A child of six winds a walking toy by this piece, with finger and thumb, and will sometimes twist it the wrong way.

- It goes on a hardened steel shaft, 2.0 mm in diameter, which stands 19.5 mm out of the toy's soft body. Measured from its free end, the shaft is knurled from 0.3 to 6.5 mm.
- At least 10 mm of bare shaft must remain beside the body, for the fingers.
- Winding takes up to 10 N mm; a wrong twist may reach 80 N mm.
- It must stay on under a pull of 70 N along the shaft.
- Nothing else stands near it. No sharp edges, as it is a toy.
- 50,000 a year, for a cheap product.

The pull and the twist both hang on the grip of the knurl, so I use all of it: a bore 7 mm deep, 0.08 mm smaller than the shaft. That leaves 12.5 mm of bare shaft. Acetal is tough enough to take the interference, and the neck has 1.8 mm of wall round the bore. Whether the fit holds 70 N and 80 N mm is for a test.

The grip is 6.7 mm in diameter, so full winding asks for 10/3.35 = 3 N at the fingertips. Twenty-four shallow grooves, 0.25 mm deep, run along the axis. They draw straight out of an injection mould without slides. I start them 2.7 mm from the open end, where the 45° shoulder of the neck begins, so that they run out through it. If they stopped flat at the grip's widest edge, at 3.2 mm, that would leave an edge of only 45°, 0.5 mm wide, at the foot of each groove, which is too sharp for a toy. The end is rounded by 1 mm. Total length is 10 mm, so 3 mm of solid plastic closes the bore and covers the shaft's end.

The part in build123d (millimetres):

```python
"""Knob."""

from functools import cache
from build123d import *

PRESS = 0.08  # the knurl under the knob is this much larger than its hole
SHAFT_D = 2
KNOB_L = 10
KNOB_D = 6.7
KNOB_BORE = 7
KNOB_NECK_D, KNOB_NECK_L, KNOB_RIBS, KNOB_GROOVE = 5.6, 3.2, 24, 0.25


def level(z):
    return Plane.XY.offset(z)


@cache
def make_knob():
    """Ribbed grip on a smaller neck."""
    r = KNOB_D / 2
    with BuildPart() as knob:
        with BuildSketch(Plane.XZ) as profile:
            Polygon((0, 0), (KNOB_NECK_D / 2, 0), (KNOB_NECK_D / 2 + 0.05, KNOB_NECK_L - 0.5), (r, KNOB_NECK_L), (r - 0.05, KNOB_L), (0, KNOB_L), align=None)
            fillet(profile.vertices().group_by(Axis.Y)[-1].sort_by(Axis.X)[-1], 1)
            fillet(profile.vertices().group_by(Axis.Y)[0].sort_by(Axis.X)[-1], 0.4)
        revolve(axis=Axis.Z)
        with BuildSketch(level(KNOB_NECK_L - 0.5)):  # the grooves run out through the shoulder, which leaves no sharp edge at their feet
            with PolarLocations(r - KNOB_GROOVE, KNOB_RIBS):
                Polygon((0, 0), (0.4, -0.4), (0.4, 0.4), align=None)
        extrude(amount=KNOB_L, mode=Mode.SUBTRACT)
        with Locations(Plane.XY.reverse()):
            CounterSinkHole((SHAFT_D - PRESS) / 2, SHAFT_D / 2 + 0.3, KNOB_BORE, 90)
    return knob.part


result = make_knob()
```
